The last planetary stage of a prosthetic hand's drive hands its torque to the output shaft through this part. Take the gear-side face of the shaft's ball bearing as zero and measure away from it.

- The shaft ends in a square of 6.42 mm with corners rounded to 8 mm diameter, from 0 to 2.5 mm. Your part is glued onto it.
- The bearing's inner ring is 10.6 mm across. The outer ring begins at 10.7 mm and stands still; don't touch it.
- Three planets, 3 mm wide, start at 2.7 mm. They turn on hardened pins, 3 mm across and 5 mm long, at 7.2 mm radius, held at one end only, by your part.
- The ring gear's teeth leave 23.1 mm of diameter.

Torque reaches 3.8 N m when the hand is forced open. The space is greased, and 1,000 are needed a year.

At 3.8 N m each pin carries 3,800 / 3 / 7.2 = 175 N on an overhang, so its hole is pried as well as pushed. Pressure at the hole's edge comes to about 220 MPa. The square's flats see a similar peak. Aluminium would be marginal there, so I turn the carrier from 42CrMo4.

It is a disc of 21.6 mm, clear of the ring gear's teeth. The plate is 2.2 mm thick, and a boss of 10.4 mm raises the middle to 2.5 mm. Only the boss can meet the bearing, and it stays within the inner ring. That leaves 0.2 mm of the 2.7 mm available: glued on midway, the carrier clears the bearing and the planets by 0.1 mm each.

The pin holes are reamed 0.02 mm under size in a jig, so bought pins press in at equal spacing. The 6.5 mm square is broached through; at the nearest corner 1.5 mm of steel remains to a pin hole.

The part in FreeCAD (millimetres):

```python
"""Output carrier. Z = 0 is its face towards the planets, 2.6 mm from the bearing's face, and +Z points to the bearing."""

import FreeCAD as App
import Part
from FreeCAD import Vector

LEAD_IN = 0.3
REAMER_STEP = 0.02  # bought pins grip in a hole so much under size, and slip in one so much over
MODULE = 0.4
SUN = (12, 0.3)
PLANET = (24, -0.3)
ORBIT = MODULE * (SUN[0] + PLANET[0]) / 2
OUTPUT_CARRIER_T = 2.5
OUTPUT_PIN = (3, 5)
OUTPUT_CARRIER_D = 21.6
CARRIER_BOSS_D = 10.4
SQUARE = 6.5


def sleeve_section(bore, d, length, lead=0):
    """Half section of a sleeve or pin that stands on z = 0, with lead-ins outside."""
    outside = [(d / 2 - lead, 0), (d / 2, lead), (d / 2, length - lead), (d / 2 - lead, length)] if lead else [(d / 2, 0), (d / 2, length)]
    corners = [(bore / 2, 0), *outside, (bore / 2, length), (bore / 2, 0)]
    return Part.Face(Part.makePolygon([Vector(x, 0, z) for x, z in corners]))


section = sleeve_section(0, OUTPUT_CARRIER_D, OUTPUT_CARRIER_T - LEAD_IN, LEAD_IN)
carrier = section.revolve(Vector(0, 0, 0), Vector(0, 0, 1), 360)
boss = Part.makeCylinder(CARRIER_BOSS_D / 2, OUTPUT_CARRIER_T)  # meets the bearing's inner ring only
carrier = carrier.fuse(boss).removeSplitter()

cutters = [Part.makeBox(SQUARE, SQUARE, OUTPUT_CARRIER_T + 2, Vector(-SQUARE / 2, -SQUARE / 2, -1))]
for i in range(3):
    hole = Part.makeCylinder((OUTPUT_PIN[0] - REAMER_STEP) / 2, OUTPUT_CARRIER_T + 2, Vector(ORBIT, 0, -1))
    cutters.append(hole.rotated(Vector(0, 0, 0), Vector(0, 0, 1), i * 120))
carrier = carrier.cut(cutters)

result = carrier
Part.show(result)
```
